- A closed eye at the outermost head of a welding carriage. Welders hang lines in it or take hold of it.
- Clear opening: at least 45 mm, with no edge that cuts a glove or a cable.
- It is held at one point of its rim by a flat steel strip, 14 wide and 4 thick, with two 3.4 mm holes 8 apart along the eye's axis. The screws are M3 x 8 and come through the strip.
- The axis leans 40 degrees from upright, and the strip is on the lower side.
- Load: 100 N straight down, anywhere on the rim.
- Heat and spatter from a torch below; 300 a year.

With 100 N on the rim opposite the strip, 77 N acts along the axis at 57 mm from the joint. That 4.4 N m tries to peel the ring off, so the joint decides the section more than the hoop does.

A height of 16 puts the screws 4 and 12 from one edge. The further one then takes about 330 N, which an M3 carries in 4 mm of aluminium thread. The wall is 5, and a flat milled 29.5 from the centre leaves 4.5 of it: those 4 mm, and 0.5 beyond the screw's tip. The flat is about 11 wide, so the strip beds on a face and not on a curve.

The ring is 60 outside and 50 inside, comfortably over the opening asked for. It is turned from 6061-T6 tube, which wastes little metal, and both mouths of the bore get a 0.5 chamfer for gloves and cables.

A hand closes round the rim, and an outer edge left sharp at either end could cut it, so both get the same 0.5 chamfer. The screw holes open into the bottom of the bore, just where a hung line lies. With a bore of 51, strip and wall together would be only 8 thick, and an M3 x 8 at its upper limit of length would stand 0.3 proud there. The bore of 50 makes them 8.5, so that even this screw ends 0.2 below the surface, and it still clears the 45 asked for. The holes' inner mouths are broken by 0.3 after tapping.

CAD program (CadQuery, mm):

```python
"""Ring."""

import cadquery as cq

LEAD_IN = 0.5
RING_D, RING_BORE, RING_H, RING_FLAT, RING_SCREWS = 60, 50, 16, 29.5, (4, 12)  # the bore keeps the tips of M3 x 8 screws below its surface
SCREW_MOUTH = 0.3  # breaks the edges of the screw holes in the bore, after tapping
RING_OUTLINE = [(RING_D / 2 - LEAD_IN, 0), (RING_D / 2, LEAD_IN), (RING_D / 2, RING_H - LEAD_IN), (RING_D / 2 - LEAD_IN, RING_H)]


def bored(outline, d, lead_in=LEAD_IN):
    """Closes a turned outline with a through bore that is chamfered at both ends."""
    low, high = outline[0][1], outline[-1][1]
    return [*outline, (d / 2 + lead_in, high), (d / 2, high - lead_in), (d / 2, low + lead_in), (d / 2 + lead_in, low)]


def screw_hole(start, d, depth, lead_in):
    """A cutter along -Y from the given y, with a cone at its mouth."""
    return (
        cq.Workplane("XY")
        .polyline([
            (0, start),
            (d / 2 + lead_in, start),
            (d / 2, start - lead_in),
            (d / 2, start - depth),
            (0, start - depth),
        ])
        .close()
        .revolve(360, (0, 0), (0, 1))
    )


ring = cq.Workplane("XZ").polyline(bored(RING_OUTLINE, RING_BORE)).close().revolve(360, (0, 0), (0, 1))
ring = ring.cut(
    cq.Workplane("XY")
    .box(RING_D, RING_D - RING_FLAT, RING_H, centered=False)
    .translate((-RING_D / 2, -RING_D, 0))
)

# Cut from inside the bore outward, so that the cone breaks the whole edge on the curved wall
screw = screw_hole(SCREW_MOUTH - RING_BORE / 2, 3, RING_D / 4, 2 * SCREW_MOUTH)
for z in RING_SCREWS:
    ring = ring.cut(screw.translate((0, 0, z)))

result = ring
```
